A light foam hatch on a drone is held by two pairs of small magnets. It needs something to pull it up by.

- The hatch is 6.3 mm thick at this place, with a 3.2 mm hole through it. Its underside must stay flat.
- Straight upward pull: take 20 N.
- Two fingertips must find a hold, also with thin gloves.
- It stands in the airstream, so it should be slim.
- The foam round the hole is soft and must not be crushed or torn by daily use.
- 400 a year; there is no budget for a tool.

The knob is one small round piece, 17 mm tall and 20 mm across its collar, sintered in PA12 and built standing. At this size many fit between larger parts in a build, so it costs little and needs no mould.

A stem 3 mm across is glued into the 3.2 mm hole. Its end is chamfered, and it stays level with the hatch's underside. A collar sits 6.2 mm up, so it stops on the foam's top face and sets the depth. The stem's bond covers π × 3 × 6.2 = 58 mm², and 20 N would load it with 0.34 MPa. The glue bears that, but light moulded foam tears at about 0.3 MPa, so a knob held by its stem alone can come out with foam on it. The collar is therefore 20 mm across and 1.5 mm thick, and glued to the top face all over. Its π / 4 × (20² − 3.2²) = 306 mm² take the 20 N at 0.07 MPa, even without the stem. The top face falls away by 0.2 mm toward the collar's sides, and a thick, foam-safe glue fills that gap. The collar lies flat on the hatch, so what stands up in the airstream stays slim.

Above the collar a neck 3.2 mm across leads to a 5 mm head. The 0.9 mm step under the head is what the fingertips hold. In the neck, the thinnest section above the collar, 20 N gives 2.5 MPa. The knob is meant for a straight pull, but it also bears a light sideways one. 5 N at the head, 10 mm above the foam, make 50 N mm, and the stem alone would press on the wall of its hole with at least 6 × 50 / (3 × 6.2²) = 2.6 MPa, which crushes the foam. Under the 20 mm collar the same pull gives only 50 / (π × 20³ / 32) = 0.06 MPa. It bends the neck with less than 50 / (π × 3.2³ / 32) = 16 MPa, which PA12 bears.

The model, in CadQuery:

```python
"""Hatch knob."""

import cadquery as cq

knob = (
    cq.Workplane("XZ")
    .polyline([(0, 0), (1.2, 0), (1.5, 0.3), (1.5, 6.2), (10, 6.2), (10, 7.7), (2.5, 7.7), (1.6, 8.5), (1.6, 14), (2.5, 15), (2.5, 17), (0, 17)])  # the wide collar is glued to the foam's top face
    .close()
    .revolve(360, (0, 0, 0), (0, 1, 0))
)

result = knob
```
